Eight thousand times a day, a wire of 1 to 4 mm is pushed through the front of a clear plastic guard and pulled out again, often at a slant. Copper ends and hard insulation would soon wear the plastic. We want a lining for the hole.

The guard's front wall is 2 mm thick and flat, with a 20.5 mm hole on the spindle axis. Take its outer face as datum. A disc turns at 1,350 rpm 9 mm behind that face, and in its centre is the funnel the wire must find, 11.5 mm across. The lining must not hide that funnel, nor stand out behind the wall.

The pull is up to 40 N. If the operator pulls 30° off the axis, the wire presses sideways with 2 × 40 × sin 15° = 21 N. The lining must not scrape the insulation or get pushed through the hole. 1,000 a year.

Wire rubbing on one edge all day wants a hard, smooth surface, so this is a ring turned from stainless 304 tube and polished.

Its spigot is 9.6 mm across, which leaves 0.05 mm all round for glue in a 9.7 mm hole. The guard's designer is asked to bring the hole down to that from 20.5 mm. It is 2 mm long and so ends flush with the inside of the wall, well away from the turning disc. A flange, 10.8 mm across and 0.6 mm thick, rests on the front face and keeps the ring from being pushed through.

The bore is 8 mm, with no tolerance upward. That leaves a spigot wall of 0.8 mm. Seen square on, the steel covers a band of the funnel, from 8 to 10.8 mm across. The funnel's middle is seen through the bore, and its rim through the clear wall round the flange. A wire pushed straight in still lands within its 11.5 mm. The front edges are rounded to 0.5 mm, where a slanting wire bears.

The ring spreads the 21 N over the plastic: 21 / (9.6 × 2) = 1.1 MPa, which is low.

A bore of 18.8 mm would keep the whole funnel in view, but would let a finger reach the turning disc. The disc is 9 + 0.6 = 9.6 mm behind the flange's front, while ISO 13857 asks for 120 mm behind a round hole of 12 to 20 mm, and for 5 mm behind one of up to 8 mm.

The part in CadQuery (millimetres):

```python
"""Entry ring. Keeps the wire from wearing the guard's hole; origin under the flange."""

import cadquery as cq

EDGE = 0.5  # broken edges
GUARD_WALL = 2
GLUE = 0.05
ENTRY_HOLE = 9.7
RING_BORE, RING_FLANGE_D, RING_FLANGE_T = 8, 10.8, 0.6  # a bore over 8 would let a finger reach the disc

flange = cq.Workplane("XY").circle(RING_FLANGE_D / 2).circle(RING_BORE / 2).extrude(RING_FLANGE_T)
spigot = cq.Workplane("XY").circle(ENTRY_HOLE / 2 - GLUE).circle(RING_BORE / 2).extrude(-GUARD_WALL)
ring = flange.union(spigot).faces(">Z").edges().fillet(EDGE)

result = ring
```
